Cables enter and leave the hollow links of a robot arm through four equal openings. Each needs a cover that also holds the cable gland.

The opening is 46 × 42 mm with 10 mm corners, in a milled seat at least 73.9 × 49.9 mm. Measured from its centre, M4 threads lie at ±30 mm along the link and ±18 mm across it. The gland goes in the centre: M32 × 1.5, 10 mm of thread, 36 mm across flats, with a lock nut 5 mm thick that must pass through the opening with the cover.

Someone will pull on the cables by hand, so take 100 N outward. Carton dust, indoors, visible from outside. That makes 1,200 covers a year.

A flat plate does all of this, and at 1,200 a year laser-cut S235 needs no tool. The outline is 72 × 48 mm with 6 mm corners, just inside the smallest seat. It overlaps the opening by 13 mm at the ends and 3 mm at the sides.

The outward pull sets the thickness. I take the cover as a beam between screws 60 mm apart, loaded in the middle: 100 × 60 / 4 = 1,500 N mm. Beside the Ø32.5 gland hole only 48 − 32.5 = 15.5 mm of width is left. At 2 mm thick that gives 145 MPa. At 1.5 mm it would be 258 MPa, above the steel's 235. Plate and nut use 7 of the gland's 10 mm of thread.

The screw holes are Ø4.5. The cover is deburred by tumbling and powder coated in the arm's colour.

CAD program (build123d, mm):

```python
"""Hatch cover."""

from collections import namedtuple
from build123d import *

CLEARANCE = {3: 3.4, 4: 4.5, 5: 5.5, 6: 6.6, 8: 9, 10: 11, 12: 13.5}
HATCH_GLAND = 32
HATCH = (72, 48)
HATCH_SCREWS = (60, 36)
COVER_T = 2


def corners(w, h, about=(0, 0)):
    return [(about[0] + i * w / 2, about[1] + j * h / 2) for i, j in ((-1, -1), (1, -1), (1, 1), (-1, 1))]


Flat = namedtuple("Flat", "w h r t holes window window_at", defaults=(None, (0, 0)))
HATCH_COVER = Flat(*HATCH, 6, COVER_T, [(CLEARANCE[4], corners(*HATCH_SCREWS)), (HATCH_GLAND + 0.5, [(0, 0)])])
f = HATCH_COVER

with BuildPart() as piece:
    with BuildSketch():
        Circle(f.r) if 2 * f.r == f.w else RectangleRounded(f.w, f.h, f.r) if f.r else Rectangle(f.w, f.h)
        if f.window:
            with Locations(f.window_at):
                RectangleRounded(*f.window, mode=Mode.SUBTRACT)
        for d, points in f.holes:
            with Locations(*points):
                Circle(d / 2, mode=Mode.SUBTRACT)
    extrude(amount=f.t)

result = piece.part
```
